A nailing head hangs on two parallel flat bars and is slid along them by hand, then clamped. A cheek between the bars already keeps it from shifting across them; this piece keeps it from twisting off line.

- Front bar: 25 mm thick, 55 mm high, smooth on its outer face.
- The cheek is 25 mm long along the bars and has 0.5 mm play to each. Seen from the front, it sits under the plate's right end, 4 mm in.
- The head's top plate lies on the bars. It is 147 mm wide along them and can be cut to any depth at the front.
- The piece hangs from that plate and faces the bar's outer side with 0.8 mm play.
- A clamping strap under the bars ends 1 mm behind the bar's outer face; keep clear of it.
- Hand force: 200 N at the lower edge.

Quantity: 36 a year, indoors.

The piece is a plain lip: 12 mm S235 flat bar, sawn to 127 × 62 mm, welded under the plate's front edge and zinc plated with it. There are no holes to drill.

Length matters most, because a longer lip lets the head twist less within the same play. I use nearly the whole plate and leave 10 mm at each end for the weld, which runs along the front and round onto both ends. For that I ask the plate's designer to let it reach 6 mm past the lip's front, which is 0.8 + 12 + 6 = 18.8 mm past the bar's outer face; cut flush with the lip, it leaves a fillet no corner there. The side toward the bar stays bare: a fillet there would foul the bar's top edge, only 0.8 mm away. The 62 mm depth covers the bar's 55 mm height and ends 7 mm below it, so the lip can't ride up on an edge. It stays in front of the bar's face, so the clamping strap passes behind it.

But the lip stops the twist one way only. When its left end swings in, it meets the bar after (0.8 + 0.5) / 133 = 0.0098, or 0.6°. When that end swings out, only the short cheek holds the head, and lets it turn about 2.6°. So I also ask the plate's designer for a second stop: a piece of the same 12 mm bar, 30 mm long and 50 mm deep, welded under the plate 10 mm from the left end, behind the front bar and with 0.5 mm play to its inner face. Its weld also stays off the bar's side. The head then turns 1 / 133, or 0.4°, that way. The bar runs between lip and stop, so the stop is a piece of its own, and the model below is the lip alone.

The 200 N push bends the lip with 200 × 62 = 12,400 N·mm, about 4 MPa. Stiffness isn't a question; 12 mm gives the weld something solid to hold.

The model, in build123d:

```python
"""Carrier front."""

from functools import cache
from build123d import *

CARRIER_X = (-85, 62)
CARRIER_FRONT = (12, 62)


def span(size):
    return tuple(sorted(size)) if isinstance(size, tuple) else (-size / 2, size / 2)


def bar(x, y, z, mode=Mode.ADD):
    with Locations(tuple(sum(span(s)) / 2 for s in (x, y, z))):
        Box(*(span(s)[1] - span(s)[0] for s in (x, y, z)), mode=mode)


@cache
def make_carrier_front():
    with BuildPart() as front:
        bar(CARRIER_X[1] - CARRIER_X[0] - 20, (-CARRIER_FRONT[0], 0), (-CARRIER_FRONT[1], 0))
    return front.part


result = make_carrier_front()
```
